A robot's trunk bows in a fork, and this piece is the fork's undriven cheek. It holds the outer ring of a 25 × 37 × 7 bearing, whose load of about 1.5 kN runs mainly along the line to the fork's foot; the ring must be free to slide along the axis, and the piece must line up with a bearing whose place is set by the drive opposite. From the hinge axis, the foot's end face lies 75 to 98 mm below with two M8 threads at 86.5 mm, 16 mm to each side; a cover's pads bear on the outer face, 12 mm out from the inner one, with M3 screws 55 mm below and 17 mm to each side, and above the axis there is room for a radius of 45 mm; 20 are needed a year.

I mill it from 6061-T6 plate, 12 mm thick to meet the cover's pads. The outline is a disc of 41 mm radius that runs down along its tangents to a foot 52 mm wide. Beside the bore 45 × 12 mm of metal remain, so 1.5 kN gives under 3 MPa.

The bearing seat is a plain 37 mm through bore, made to H7, which gives the ring 0 to 0.036 mm of play. Without a shoulder the ring can slide, and the bearing can be pushed in from outside, where a 0.4 mm chamfer leads it in.

Alignment comes from the order of assembly. The M8 screws have 9 mm holes, so the bearing first places the cheek and the screws are tightened afterwards. Their button heads, 4.4 mm high, sit in 16 mm bores, 7 mm deep, which leaves 5 mm under each head and keeps the outer face clear for the cover; a cap screw's head, 8 mm high, would stand 1 mm out. Two M3 threads go through for that cover.

The part in CadQuery (millimetres):

```python
"""Waist idler. A fork's second cheek; its inner face at z = 0, its outer one at z = -12; the hinge's axis is z, and the foot lies toward -y. Its ball bearing is the joint's floating one: the outer ring slides in a through bore."""

import math
import cadquery as cq

WAIST_Z = 1030
LEAD = 0.4                                      # lead-in chamfers
radius, thick, drop, foot_t, neck = 41, 12, 75, 23, 26
IDLER_T = 5
IDLER_SINK = 16
CLEAR = {2: 2.4, 2.5: 2.9, 3: 3.4, 4: 4.5, 5: 5.5, 6: 6.6, 8: 9}
PELVIS_SCREW_Y, PELVIS_SCREW_Z = 17, 975

d = 37                                          # bearing 6805

# A disc that runs out along its tangents to the foot.
low = -drop - foot_t
angle = math.atan2(low, neck) + math.acos(radius / math.hypot(neck, low))
touch = radius * math.cos(angle), radius * math.sin(angle)

# Where the idler is screwed to the foot's end.
m = 8
places = [(side * (neck - 2 - m), -drop - foot_t / 2) for side in (-1, 1)]

# Threads for the shells and caps, in a cheek and in its idler.
cover_screws = [(x, PELVIS_SCREW_Z - WAIST_Z) for x in (-PELVIS_SCREW_Y, PELVIS_SCREW_Y)]

bore = (
    cq.Workplane("XZ")
    .polyline([(0, 0), (d / 2, 0), (d / 2, LEAD - thick), (d / 2 + LEAD, -thick), (0, -thick)])
    .close()
    .revolve(360, (0, 0), (0, 1))
)

sinks = (
    cq.Workplane("XY", origin=(0, 0, -thick))
    .pushPoints(places)
    .circle(IDLER_SINK / 2)
    .extrude(thick - IDLER_T)
)

idler = (
    cq.Workplane("XY")
    .moveTo(-neck, low)
    .lineTo(neck, low)
    .lineTo(*touch)
    .threePointArc((0, radius), (-touch[0], touch[1]))
    .close()
    .extrude(-thick)
    .cut(bore)
    .pushPoints(places)
    .hole(CLEAR[m])
    .cut(sinks)
    .pushPoints(cover_screws)
    .hole(3)
)

result = idler
```
